A robot vacuum needs a panel in its right flank to carry the power rocker and charging jack. Measure x along the flank from the window's centre, y up from the floor, and z outward from a plane 155.5 mm from the robot's vertical axis. The upper shell, radius 162 to 161.5 outside and about 159.5 inside, has a window from y 32 to 59.2, 51.2 mm wide narrowing to 50.2. The chassis ends at y 32; two of its ribs stand just behind z 0, at 25.6 to 27.8 mm either side of centre, up to y 56. The rocker clips into a 13 × 9 mm cut-out in a 1.5 mm wall, has a 15 × 10.5 mm bezel and rises 4 mm. The jack has an M8 thread, a 10 mm collar 2 mm high and a nut behind. Neither may stand proud. Plugging in pushes with about 30 N. Yearly need: 50,000.

The panel must take the plug's push and keep both controls inside the flank, preferably without screws.

- **Holding:** a flange 55 mm wide and 1.3 mm thick is wider than the window. It is trapped between the shell and the ribs, which take the push.
- **Face:** the 50 mm wide block leaves 0.2 to 0.7 mm at each side of the window. Its face is curved to radius 161.5, just inside the flank.
- **Recess:** one pocket, about 26 × 21 mm at its mouth, holds both controls. Its floor is 1.5 mm thick for the rocker's clips. The rocker then ends at z 5.5, just inside the face.
- **Holes:** 13.2 × 9 mm for the rocker and 8.2 mm for the jack.
- **Plain half:** a pocket from behind leaves a wall of about 2 to 3.6 mm instead of a solid block, which would sink.

ABS is injection-moulded and parted at the flat back, so no slides are needed.

The model, in build123d:

```python
"""Switch panel. Drawn with z outward from its flat back; y is the height above the floor."""

from build123d import *

DRAFT = 1
ADD, CUT, KEEP = Mode.ADD, Mode.SUBTRACT, Mode.INTERSECT
BODY_R = 162
TOP = 78
SEAM = 32
PORT_W = 50
PORT_TOP = 59
PORT_BACK = 155.5
ROCKER_AT, JACK_AT = (5, 45), (17.5, 48.5)


def rect(x0, x1, y0, y1, radius=0):
    with BuildSketch() as sketch:
        with Locations(((x0 + x1) / 2, (y0 + y1) / 2)):
            RectangleRounded(abs(x1 - x0), abs(y1 - y0), radius) if radius else Rectangle(abs(x1 - x0), abs(y1 - y0))
    return sketch.sketch


def oblong(length, width, at=(0, 0), radius=0):
    return rect(at[0] - length / 2, at[0] + length / 2, at[1] - width / 2, at[1] + width / 2, radius)


def discs(diameter, *centres):
    with BuildSketch() as sketch:
        with Locations(*(centres or [(0, 0)])):
            Circle(diameter / 2)
    return sketch.sketch


def slab(sketch, z0, z1, mode=ADD):
    """Extrudes a sketch from z0 to z1."""
    return extrude(Pos(0, 0, z0) * sketch, z1 - z0, dir=(0, 0, 1), mode=mode)


def drawn(sketch, z0, z1, mode=ADD, draft=DRAFT, radius=0):
    """Extrudes a sketch from z0 to z1, narrowing by the mould's draft. A radius rounds the far end."""
    solid = extrude(sketch, abs(z1 - z0), dir=(0, 0, 1), taper=draft, mode=Mode.PRIVATE)
    if radius:
        solid = solid.fillet(radius, level_edges(solid, abs(z1 - z0)))
    return add(Pos(0, 0, z0) * (solid if z1 > z0 else solid.mirror(Plane.XY)), mode=mode)


def level_edges(part, z):
    return ShapeList(edge for edge in part.edges() if all(abs((edge @ t).Z - z) < 0.001 for t in (0, 0.5, 1)))


def across(sketch, y0, y1, mode=ADD):
    """Extrudes a sketch of (x, z) from y0 to y1."""
    return extrude(Pos(0, y0, 0) * (Plane.XZ * sketch), y1 - y0, dir=(0, 1, 0), mode=mode)


face = BODY_R - 0.5 - PORT_BACK
with BuildPart() as panel:
    drawn(rect(-PORT_W / 2, PORT_W / 2, SEAM + 0.05, PORT_TOP, 1.5), 0, face + 1)
    across(discs(2 * (BODY_R - 0.5), (0, -PORT_BACK)), 0, TOP, KEEP)
    slab(rect(-PORT_W / 2 - 2.5, PORT_W / 2 + 2.5, SEAM + 0.05, PORT_TOP + 2, 1), 0, 1.3)
    drawn(rect(-2.5, PORT_W / 2 - 1.5, 36, PORT_TOP - 2, 1), face + 1, 1.5, CUT)
    drawn(rect(-PORT_W / 2 + 2, -4.3, SEAM + 2, PORT_TOP - 2, 1), 0, 2.3, CUT)
    slab(oblong(9, 13.2, ROCKER_AT) + discs(8.2, JACK_AT), 0, 2, CUT)  # 13 x 9 rocker cut-out, M8 barrel jack

result = panel.part
```
